Design the carrier that holds a circulation fan in front of a vertical wall in a clean nitrogen housing. Take the motor's seat, on the fan's horizontal axis, as datum. The motor has four M4 threads on a 58 mm circle, and its cable, with a 10 mm strain relief, leaves backward through the middle of the seat. The wheel, 190 mm in diameter, reaches 69 mm forward and blows outward all round its rim. Four rubber mounts on the wall offer M4 threads in a plane 66 mm forward of the seat, spaced 280 mm across and 50 mm vertically. Fan and motor weigh 1 kg and run at 3000 rpm with up to 0.25 N·m. The fan is lifted out on its carrier through an opening 315 x 120 mm above.

The seat lies behind the wheel and the mounts lie beside it, so the carrier has to reach round. A hat section does this in one piece: a web behind the motor, two legs forward past the wheel and two flanges on the mounts. It is laser-cut from 3 mm 304 and folded four times.

The legs are 238 mm apart inside, which clears the wheel by 24 mm on each side. The strip is only 80 mm wide, so most of the rim blows freely above and below it. That width still takes the mounts' 50 mm spacing, with 15 mm from each hole's centre to the edge.

Over the flanges it measures 304 mm, so it passes the 315 mm opening with the fan attached. The 3 mm thickness keeps the long web stiff, so that the rubber does the springing.

A 24 mm hole in the web passes the cable and its strain relief, and leaves nearly 15 mm of metal to each motor screw's hole. All screw holes are 4.5 mm.

The model, in build123d:

```python
"""Fan bracket. A hat section; the motor sits on z = 0. Here z points forward along the fan's horizontal axis, and y is vertical."""

from build123d import *

SHEET = 1.5
PLATE = 3
CLEAR = {3: 3.4, 4: 4.5, 5: 5.5, 6: 6.6, 8: 9}
FILTER = (762, 305, 69)
FILTER_Y = 187.5
FILTER_ROOM = FILTER[1] + 5  # between the walls that guide it
FAN_WALL_Y = FILTER_Y + FILTER_ROOM / 2
FAN_H = 69
FAN_BOLT_CIRCLE = 58
RING_H = 14
RING_LAP = 2
FAN_Y = FAN_WALL_Y - RING_H + RING_LAP - FAN_H  # the motor's seat
MOUNT_H = 15
MOUNT_PITCH = (280, 50)
BRACKET_W, BRACKET_SPAN, BRACKET_L, BRACKET_BORE = 80, 244, 304, 24
BRACKET_H = FAN_WALL_Y - MOUNT_H - FAN_Y
UP = (0, 0, 1)


def outline(*corners):
    """A polygon; a corner (u, v, r) is rounded, or chamfered where r is negative."""
    with BuildSketch(mode=Mode.PRIVATE) as shape:
        points = [corner[:2] for corner in corners]
        turn = sum(a[0] * b[1] - b[0] * a[1] for a, b in zip(points, points[1:] + points[:1]))
        Polygon(*(points if turn > 0 else points[::-1]), align=None)
        for corner in corners:
            if len(corner) == 3:
                (fillet if corner[2] > 0 else chamfer)(shape.vertices().sort_by_distance(corner[:2])[0], abs(corner[2]))
    return shape.sketch


def folded(*points, t=SHEET):
    """The section of a sheet with square bends. One face runs through the points, and the metal lies on its left."""
    points = [Vector(p) for p in points]
    lefts = [Vector(UP).cross(b - a).normalized() for a, b in zip(points, points[1:])]
    near, far = [(points[0],)], [(points[0] + lefts[0] * t,)]
    for point, before, after in zip(points[1:], lefts, lefts[1:]):
        outside = before.cross(after).Z > 0
        near.append((point, 2 * t if outside else t))
        far.append((point + (before + after) * t, t if outside else 2 * t))
    near.append((points[-1],))
    far.append((points[-1] + lefts[-1] * t,))
    return outline(*[(p.X, p.Y, *radius) for p, *radius in near + far[::-1]])


def grid(pitch):
    return [(i * pitch[0] / 2, j * pitch[1] / 2) for i in (-1, 1) for j in (-1, 1)]


leg, tip, top = BRACKET_SPAN / 2, BRACKET_L / 2, BRACKET_H - PLATE
with BuildPart() as bracket:
    extrude(Plane.XZ * folded((-tip, top), (-leg, top), (-leg, -PLATE), (leg, -PLATE), (leg, top), (tip, top), t=PLATE), amount=BRACKET_W / 2, both=True)
    Hole(BRACKET_BORE / 2)  # for the motor's cable
    with PolarLocations(FAN_BOLT_CIRCLE / 2, 4):
        Hole(CLEAR[4] / 2)
    with Locations(*grid(MOUNT_PITCH)):
        Hole(CLEAR[4] / 2)

result = bracket.part
```
